This piece joins a 60 mm servo to the fixed side of a greased strain wave reducer. Heights are in mm from the motor face.
- Motor: pilot 50, 3 high; four M4 screws on a 70 circle.
- Hold a ball bearing, 37 outside, from 19 to 26, against 60 N both ways. Its turning ring is 28.8 across. Hold a shaft seal, 42 x 5, from 9.5.
- Centre an 80 flange, 2 thick, at 21.5, and an 80 ring on top of it; reaction 33 N m. The flange's barrel, 41.7 inside, flexes 0.4 inward.
- On a 74 circle: twelve M3 frame screws from 0°, 5.5 heads on the motor side; four M3x14 from 15°, into threads starting at 23.5; a 2.5 dowel at 225°.
- A 2 mm key must reach a screw on the shaft at height 6.5, motor fitted.
- Grease-tight; 1,500 a year.

The bores must share one axis, so I turn the piece from 6061-T6 bar and finish motor pilot, seal bore and bearing seat in one pass. Milling and anodising follow.

The bearing sits in a neck 40 outside, which leaves 0.86 mm to the barrel and at least 0.46 when it flexes. A 1 mm lip stops the bearing above. Below, a 38.2 x 1.6 groove takes a snap ring without lugs, because lugs would rub on the turning ring.

A recess 4 deep takes the 2 mm flange and 2 mm of the ring, so one bore centres both. A face groove in its floor takes an O-ring.

The boss is 58 square. At 30° the frame's screw heads come within 29.3 of the centre plane, and the flats stand at 29. The four holding screws are sunk 3.2 deep. An M5 tapped hole through one flat, at height 6.5, lets the key in and is closed by a plug.

The part in build123d (millimetres):

```python
"""Motor adapter."""

import math
from collections import namedtuple
from build123d import *

EDGE, LEAD, HOLE_BREAK = 0.5, 0.3, 0.2  # chamfers on flange, neck and the motor side's bores, on the boss's foot and the recess, and on holes
PRESS_BORE = 0.02
END_PLAY = 0.05  # between a circlip and what it keeps
FRAME_PCD, FRAME_HOLES, FRAME_HOLE = 74, 12, 3.5  # through outer ring, brim and flange, for the frame's M3 screws
HOLD_SCREWS, HOLD_ANGLE = 4, 15  # holding screws; each stands midway between two frame holes
SCREW_HOLE, SINK_D, SINK_DEPTH = 3.4, 6, 3.2
DOWEL_D = 2.5
DOWEL_ANGLE = 225
DOWEL_SEAT = DOWEL_D - PRESS_BORE
FRAME_DOWEL_IN = 4.2
DOWEL_SPARE = 0.5
BOSS_W, BOSS_D, BOSS_H = 58, 76, 15  # the flats leave room for the heads of the frame's screws
FLANGE_D, FLANGE_H = 84, 10.5
RECESS_DEPTH = 4  # takes the flexspline's brim and centres the output bearing
PILOT_D, PILOT_DEPTH = 50, 9.5
MOTOR_PCD, MOTOR_HOLES, MOTOR_ANGLE = 70, 4, 45
MOTOR_THREAD, MOTOR_PITCH, MOTOR_DEPTH = 4, 0.7, 8
NECK_OUTSIDE, LIP_BORE, LIP_H = 40, 34.5, 1  # the neck reaches into the flexspline and holds the input bearing under its lip
LOCK_Z = 6.5  # height of the hub's set screws, and of the plugged hole through which a key reaches them
ACCESS_THREAD = 5
RING_D = 80
MAIN_D = 37
MAIN_W = 7
MAIN_SUNK = 4.5  # from the input seal to the bearing
SET_ANGLES = (90, 210)
SnapRing = namedtuple("SnapRing", "groove slot t b gap slant")
BORE_CLIP = SnapRing(38.2, 1.6, 1.5, 2.3, 5, 30)
IN_SEAL_D, IN_SEAL_W = 42, 5
ADAPTER_GROOVE = (64.1, 68.1, 1.15)
ADAPTER_H = BOSS_H + FLANGE_H
BRIM_Z = ADAPTER_H - RECESS_DEPTH
SEAL_TOP = PILOT_DEPTH + IN_SEAL_W
MAIN_Z = SEAL_TOP + MAIN_SUNK
MAIN_TOP = MAIN_Z + MAIN_W
NECK_TOP = MAIN_TOP + LIP_H
BORE_CLIP_Z = MAIN_Z - END_PLAY - BORE_CLIP.t  # a circlip lies against the far wall of its groove


def polar(radius, angle):
    return radius * math.cos(math.radians(angle)), radius * math.sin(math.radians(angle))


def circle_of(pcd, count, start=0):
    return [polar(pcd / 2, start + k * 360 / count) for k in range(count)]


FRAME_POINTS = circle_of(FRAME_PCD, FRAME_HOLES)
BRIM_SCREW_POINTS = circle_of(FRAME_PCD, HOLD_SCREWS, HOLD_ANGLE)
MOTOR_POINTS = circle_of(MOTOR_PCD, MOTOR_HOLES, MOTOR_ANGLE)
FRAME_DOWEL = polar(FRAME_PCD / 2, DOWEL_ANGLE)


def half_section(*corners):
    """The half section of a round piece from (diameter, z) corners; a third number chamfers that corner."""
    with BuildSketch(Plane.XZ) as section:
        Polygon(*[(c[0] / 2, c[1]) for c in corners], align=None)
        for d, z, size in [c for c in corners if len(c) > 2]:
            chamfer(section.vertices().sort_by_distance((d / 2, z, 0))[0], size)
    return section.sketch


def face_groove(groove, z, way):
    inner, outer, depth = groove
    return half_section((inner, z), (outer, z), (outer, z + way * depth), (inner, z + way * depth))


def radial_plane(radius, angle, z):
    return Plane((*polar(radius, angle), z), z_dir=(*polar(1, angle), 0))


def from_below(points, z):
    return [Plane((x, y, z), z_dir=(0, 0, -1)) for x, y in points]


groove_top = BORE_CLIP_Z + BORE_CLIP.slot
with BuildPart() as adapter:
    revolve(half_section(
        (PILOT_D, 0, EDGE), (BOSS_D, 0, LEAD), (BOSS_D, BOSS_H), (FLANGE_D, BOSS_H, EDGE), (FLANGE_D, ADAPTER_H, EDGE),
        (RING_D, ADAPTER_H, LEAD), (RING_D, BRIM_Z), (NECK_OUTSIDE, BRIM_Z), (NECK_OUTSIDE, NECK_TOP, EDGE), (LIP_BORE, NECK_TOP),
        (LIP_BORE, MAIN_TOP), (MAIN_D, MAIN_TOP), (MAIN_D, groove_top), (BORE_CLIP.groove, groove_top), (BORE_CLIP.groove, BORE_CLIP_Z),
        (MAIN_D, BORE_CLIP_Z), (MAIN_D, SEAL_TOP, EDGE), (IN_SEAL_D, SEAL_TOP), (IN_SEAL_D, PILOT_DEPTH, EDGE), (PILOT_D, PILOT_DEPTH)), Axis.Z)
    with BuildSketch(Plane.XZ) as flat:  # one side of the square boss, with its chamfer
        Polygon((BOSS_W / 2 - LEAD, 0), (BOSS_D, 0), (BOSS_D, BOSS_H), (BOSS_W / 2, BOSS_H), (BOSS_W / 2, LEAD), align=None)
    for angle in range(0, 360, 90):
        extrude(flat.sketch.rotate(Axis.Z, angle), BOSS_D / 2, both=True, mode=Mode.SUBTRACT)
    revolve(face_groove(ADAPTER_GROOVE, BRIM_Z, -1), Axis.Z, mode=Mode.SUBTRACT)
    with Locations(*from_below(FRAME_POINTS, BOSS_H)):
        CounterSinkHole(FRAME_HOLE / 2, FRAME_HOLE / 2 + HOLE_BREAK, FLANGE_H, 90)
    with Locations(*from_below(BRIM_SCREW_POINTS, BOSS_H)):
        CounterBoreHole(SCREW_HOLE / 2, SINK_D / 2, SINK_DEPTH, FLANGE_H)
        CounterSinkHole(SINK_D / 2, SINK_D / 2 + HOLE_BREAK, SINK_DEPTH, 90)
    with Locations(*from_below(MOTOR_POINTS, 0)):
        CounterSinkHole(MOTOR_THREAD / 2, MOTOR_THREAD / 2 + HOLE_BREAK, MOTOR_DEPTH, 90)
        Hole((MOTOR_THREAD - MOTOR_PITCH) / 2, MOTOR_DEPTH + 4 * MOTOR_PITCH)
    with Locations((*FRAME_DOWEL, BRIM_Z)):
        Hole(DOWEL_SEAT / 2, FRAME_DOWEL_IN + DOWEL_SPARE)
    with Locations(radial_plane(BOSS_W / 2, SET_ANGLES[0], LOCK_Z)):
        CounterSinkHole(ACCESS_THREAD / 2, ACCESS_THREAD / 2 + HOLE_BREAK, BOSS_W - PILOT_D, 90)

result = adapter.part
```
